- The upright of a sample changer: it holds the lift drive inside and closes the tower's sides.
- Datum: lift screw's axis; z = 0 at the lower end; +x to the rear. Length between foot and top plate: 373 mm.
- Both ends: M4 screws at (-7.5, ±40.5) and (27.5, ±38); 3 mm dowels at (7.5, ±41) stand 4 mm in.
- Motor block: back face at x = 22; M4 screws at y = ±28, z = 36 and 58, dowels at z = 47.
- Carriage: 70 mm wide, travels inside. Its bracket passes in front with its back at x = -15.
- Behind the drive: a 60 x 70 mm circuit board on M3 spacers at y = ±25, z = 18 and 78, and panels to x = 57 held by M3 screws at x = 47.5, z = 10, 66, 116 and 264.
- Lift's home switch: a fork light barrier that reaches forward through the web at y = 12, z = 334, with M3 screws at y = 1.5 and 22.5. A sensor's lead passes the web at y = 25.5, z = 7.5, in a grommet for a 12 mm hole.
- Splash guard: M5 screws at x = -2, z = 317 and 357, both sides, each through a spacer whose 12 mm pilot, 1.5 mm long, is pressed into the side.
- Loads by hand, through the lift: 200 N down at x = -155, or 100 N to the rear at z = 495.
- Yearly number: 400. Splashes of acid.

The same section is needed over the full 373 mm, so it is extruded in 6063, sawn, drilled and powder-coated, with the threads, dowel holes and guard's seats plugged: a coat of 0.06 mm would close the 3.1 mm dowel holes to 2.98 mm. Two side walls joined by one cross web make an open shape, which needs no core in the die.

The web lies at x = 22 to 26: the motor block bolts to its front and the board to its back, which keeps the board away from the wet side. Behind it the 4 mm walls run to x = 57 and take the panels.

In front the walls thicken to 8 mm for 25 mm. That gives the guard's M5 screws a full thread and the end screws enough metal, and still leaves 2 mm beside the carriage. Thickened corners behind the web take the rear end screws. The front edge, at x = -13, is 2 mm clear of the bracket.

Under the hand loads the side walls alone see 200 × 177 / (2 × 4 × 70² / 6) = 5.4 MPa, or 100 × 495 / (2 × 4 × 70² / 6) = 7.6 MPa at the foot; screws set the thicknesses, not strength.

CAD program (build123d, mm):

```python
"""Tower profile."""

from build123d import *

UP = (0, 0, 1)
DOWN = (0, 0, -1)
BACK = (1, 0, 0)
FAR = (0, 1, 0)
NEAR = (0, -1, 0)
UNDER_FLOOR = (Align.CENTER, Align.CENTER, Align.MAX)


def pair(x, y, z):
    return [(x, -y, z), (x, y, z)]


def moved(points, x=0.0, y=0.0, z=0.0):
    return [(p[0] + x, p[1] + y, p[2] + z) for p in points]


PITCH = {3: 0.5, 4: 0.7, 5: 0.8, 6: 1.0, 8: 1.25}
CORE = {3: 2.5, 4: 3.3, 5: 4.2, 6: 5.0, 8: 6.8}
CLEAR = {3: 3.4, 4: 4.5, 5: 5.5, 6: 6.6}
DEEP = {3: 7, 4: 10}  # blind threads in aluminium
SINK = 2.24  # ISO 10642 head over thread diameter
LOCATOR_SLIP = 3.1
DECK_Z = 83
FORK_SCREWS = 10.5
FORK_HOLE = 14
PLINTH_H = 14
TOWER_TOP = 470
TOWER_Z = DECK_Z + PLINTH_H
TOWER_H = TOWER_TOP - TOWER_Z
SLOT_BACK = -13
TOWER_BACK = 57
TOWER_HALF = 45
TOWER_WALL, TOWER_RIB, WEB_X, PORT_BLOCK = 4, (25, 8), (22, 26), (32, 33.5)
PORT_AT, PROFILE_DOWEL_AT, PROFILE_DOWEL_OUT = pair(-7.5, 40.5, 0) + pair(27.5, 38, 0), pair(7.5, 41, 0), 4
BACK_SCREW_X = 47.5
BACK_SCREW_Z = (10, 66, 116, 264)
KNOB_X = -2
KNOB_Z = (414, 454)
GUARD_PILOT = (12, 1.5)
GUARD_SEAT = 1.7
STROKE = 235
BLOCK_Z = 125
BLOCK_H = 38
BLOCK_SCREW_AT = pair(WEB_X[0], 28, 8) + pair(WEB_X[0], 28, 30)
BLOCK_DOWEL_AT = pair(WEB_X[0], 28, 19)
BUFFER_H = 5
CARRIAGE_Z = BLOCK_Z + BLOCK_H + BUFFER_H + STROKE
FLAG_Y = 12
FLAG_H = 20
FLAG_Z = 11
LIFT_FORK_Z = CARRIAGE_Z + FLAG_Z + FLAG_H - 3
TOWER_BOARD_Z = 145
TOWER_BOARD_HOLES = (25, 30)
WEB_CABLE_HOLE = (25.5, 7.5, 12)


def grid(half, at=(0, 0, 0)):
    return moved(pair(-half[0], half[1], 0) + pair(half[0], half[1], 0), *at)


WEB_FORK_AT = (WEB_X[1], FLAG_Y, LIFT_FORK_Z - TOWER_Z)
WEB_FORK_SCREW_AT = moved(pair(0, FORK_SCREWS, 0), *WEB_FORK_AT)
WEB_POST_AT = [(WEB_X[1], y, TOWER_BOARD_Z - TOWER_Z + z) for y, z, _ in grid(TOWER_BOARD_HOLES)]
WEB_BLOCK_AT, WEB_DOWEL_AT = (moved(points, x=WEB_X[1] - WEB_X[0], z=BLOCK_Z - TOWER_Z) for points in (BLOCK_SCREW_AT, BLOCK_DOWEL_AT))
GUARD_SEAT_AT = [(KNOB_X, TOWER_HALF, z - TOWER_Z) for z in KNOB_Z]


def outline(corners):
    """A polygon; a third number rounds that corner."""
    if sum(a[0] * b[1] - b[0] * a[1] for a, b in zip(corners, [*corners[1:], corners[0]])) < 0:
        corners = corners[::-1]
    with BuildSketch() as sketch:
        Polygon(*[c[:2] for c in corners], align=None)
        for c in corners:
            if len(c) > 2 and c[2]:
                fillet(sketch.vertices().sort_by_distance((c[0], c[1], 0))[0], c[2])
    return sketch.sketch


def mirrored(half):
    """The corners of an outline that is symmetric about its first axis."""
    return [*half, *[(c[0], -c[1], *c[2:]) for c in half[::-1] if c[1]]]


def seats(points, way):
    return [Location(Plane(p, z_dir=way)) for p in points]


def holes(points, way, d, depth):
    """Holes into a face that looks along way."""
    with Locations(*seats(points, way)):
        Cylinder(d / 2, depth, align=UNDER_FLOOR, mode=Mode.SUBTRACT)


def tapped(points, way, m, depth=None):
    """Blind threads, drilled three pitches deeper."""
    depth = depth or DEEP[m]
    holes(points, way, CORE[m], depth + 3 * PITCH[m])
    holes(points, way, m, depth)


def cones(points, way, mouth, bottom, depth):
    with Locations(*seats(points, way)):
        Cone(bottom / 2, mouth / 2, depth, align=UNDER_FLOOR, mode=Mode.SUBTRACT)


def sunk(points, way, m, depth):
    holes(points, way, CLEAR[m], depth)
    cones(points, way, SINK * m, CLEAR[m], (SINK * m - CLEAR[m]) / 2)


def tower_section():
    inner, rib_end, rib_in = TOWER_HALF - TOWER_WALL, SLOT_BACK + TOWER_RIB[0], TOWER_HALF - TOWER_RIB[1]
    return outline(mirrored([(WEB_X[0], inner, 1), (rib_end, inner, 1), (rib_end, rib_in, 1), (SLOT_BACK, rib_in, 1), (SLOT_BACK, TOWER_HALF, 3), (TOWER_BACK, TOWER_HALF, 2),
                             (TOWER_BACK, inner, 0.5), (PORT_BLOCK[0], inner, 1), (*PORT_BLOCK, 2), (WEB_X[1], PORT_BLOCK[1], 1)]))


with BuildPart() as part:
    extrude(tower_section(), TOWER_H)
    tapped(PORT_AT, DOWN, 4)
    tapped(moved(PORT_AT, z=TOWER_H), UP, 4)
    holes(PROFILE_DOWEL_AT, DOWN, LOCATOR_SLIP, PROFILE_DOWEL_OUT + 1)
    holes(moved(PROFILE_DOWEL_AT, z=TOWER_H), UP, LOCATOR_SLIP, PROFILE_DOWEL_OUT + 1)
    holes(WEB_BLOCK_AT, BACK, CLEAR[4], TOWER_WALL)
    holes(WEB_DOWEL_AT, BACK, LOCATOR_SLIP, TOWER_WALL)
    holes(WEB_POST_AT + WEB_FORK_SCREW_AT, BACK, 3, TOWER_WALL)
    holes([WEB_FORK_AT], BACK, FORK_HOLE, TOWER_WALL)
    holes([(WEB_X[1], *WEB_CABLE_HOLE[:2])], BACK, WEB_CABLE_HOLE[2], TOWER_WALL)
    for way in (NEAR, FAR):
        sunk([(BACK_SCREW_X, way[1] * TOWER_HALF, z) for z in BACK_SCREW_Z], way, 3, TOWER_WALL)
        guard_seats = [(x, way[1] * y, z) for x, y, z in GUARD_SEAT_AT]
        holes(guard_seats, way, 5, TOWER_RIB[1])
        holes(guard_seats, way, GUARD_PILOT[0], GUARD_SEAT)

result = part.part
```
